Under a linear carriage, this piece grips one run of a 15 mm wide, 3 mm pitch round-tooth belt that pulls with up to 125 N, and it also trips the home sensor. Measured sideways from the carriage's centre line and down from its underside, two M3 screws come through the carriage at 3 and 16, the belt's middle lies 11 down with its tooth roots at 9.2 and its back at 10.4, and a 2 mm thick loose jaw presses on that back. At home the sensor's 5 mm slot is on the centre line, 23 mm along from the carriage's middle and from 8 to 19 down; its screw heads, 17.3 down, begin 27 mm along, and the carriage can overrun by 8 mm. From 12 mm out sideways, two rail blocks leave 15.9 mm between them along the travel, midway under the carriage, and the near side of their rail lies 20 out. Yearly need: 1,200.

Gripping the belt by its teeth carries the pull without relying on friction. Five grooves share 125 N, or 25 N each.

The part is milled from 6061-T6 plate. The grooves are simply 1.7 mm holes drilled at 3 mm pitch, and a 3.5 mm slit sawn through their edge opens them. Drilling gives the round tooth its own radius without a special cutter. The slit takes 1.2 mm of belt and the 2 mm jaw, with 0.3 mm to spare.

Two M3 set screws push the jaw from the outer side, through 6.3 mm of thread. That side ends 19 mm out, 1 mm from the rail, which leaves no room for a key, so they are tightened on the bench, before clamp and belt go in.

A 2 mm vane grows from the same block and reaches 26 mm along, so vane and belt cannot shift against each other. Its lower edge is cut back to 16 mm below the carriage, and passes 1.3 mm over the sensor's screw heads on an overrun.

The part in CadQuery (millimetres):

```python
"""Belt clamp. The carriage's underside is at z = 29, and down is -z; x runs along from the carriage's middle, with the vane toward -x, and y sideways from its centre line."""

import math
import cadquery as cq

PITCH = {3: 0.5, 4: 0.7, 5: 0.8, 6: 1.0, 8: 1.25}
SEAT = 13
BLOCK = (42.1, 32, 16)
CARRIAGE_W = SEAT + BLOCK[2]
TEETH, BELT_PITCH, BELT_WIDE, BELT_W = 20, 3, 15, 18  # HTD 3M
PITCH_R = TEETH * BELT_PITCH / (2 * math.pi)
BELT_LAND = PITCH_R - 0.38
BELT_BACK = PITCH_R + 0.82
CLAMP_L, CLAMP_V, CLAMP_SCREW_V, VANE, VANE_RELIEF = 15, (-1, 19), (3, 16), 26, (4.5, 2.5)  # the relief passes over the sensor's screws
CLAMP_GROOVE = 1.7
CLAMP_SLIT = 3.5
JAW_SCREW_U = 4.5


def both(half):
    return -half, half


def block(xs, ys, zs):
    return cq.Workplane(origin=(xs[0], ys[0], zs[0])).box(
        xs[1] - xs[0], ys[1] - ys[0], zs[1] - zs[0], centered=False
    )


def tap(plane, points, m, depth):
    """A blind thread, and the tap drill's hole three pitches deeper."""
    drilled = plane.pushPoints(points).circle((m - PITCH[m]) / 2).extrude(-(depth + 3 * PITCH[m]))
    thread = plane.pushPoints(points).circle(m / 2).extrude(-depth)
    return drilled.union(thread)


CLAMP_LOW = BELT_W - BELT_WIDE / 2
CLAMP_TEETH = [(BELT_PITCH * k, BELT_LAND - 0.3) for k in range(-2, 3)]


def clamp_blank():
    """The clamp with its vane for the home sensor and its slit for belt and jaw, without the teeth."""
    half, (v0, v1) = CLAMP_L / 2, CLAMP_V
    inner_corner = (-half, v0 + 2, (CLAMP_LOW + CARRIAGE_W) / 2)
    screws = tap(cq.Workplane(origin=(0, 0, CARRIAGE_W)), [(0, v) for v in CLAMP_SCREW_V], 3, 7)
    jaw_screws = (
        cq.Workplane("XZ", origin=(0, v1, BELT_W))
        .pushPoints([(u, 0) for u in both(JAW_SCREW_U)])
        .circle(3 / 2)
        .extrude(v1 - BELT_BACK)
    )
    return (
        cq.Workplane(origin=(0, 0, CLAMP_LOW))
        .polyline([(half, v0), (half, v1), (-half, v1), (-half, v0 + 2), (-VANE, v0 + 2), (-VANE, v0)])
        .close()
        .extrude(CARRIAGE_W - CLAMP_LOW)
        .edges(cq.selectors.NearestToPointSelector(inner_corner))
        .fillet(3.2)
        .cut(screws)
        .cut(block(both(VANE), (v0, VANE_RELIEF[0]), (CLAMP_LOW, CLAMP_LOW + VANE_RELIEF[1])))
        .cut(block(both(CLAMP_L), (BELT_LAND, BELT_LAND + CLAMP_SLIT), (CLAMP_LOW, CLAMP_LOW + BELT_WIDE)))
        .cut(jaw_screws)
    )


def make_belt_clamp():
    grooves = (
        cq.Workplane(origin=(0, 0, CLAMP_LOW))
        .pushPoints(CLAMP_TEETH)
        .circle(CLAMP_GROOVE / 2)
        .extrude(BELT_WIDE)
    )
    return clamp_blank().cut(grooves)


result = make_belt_clamp()
```
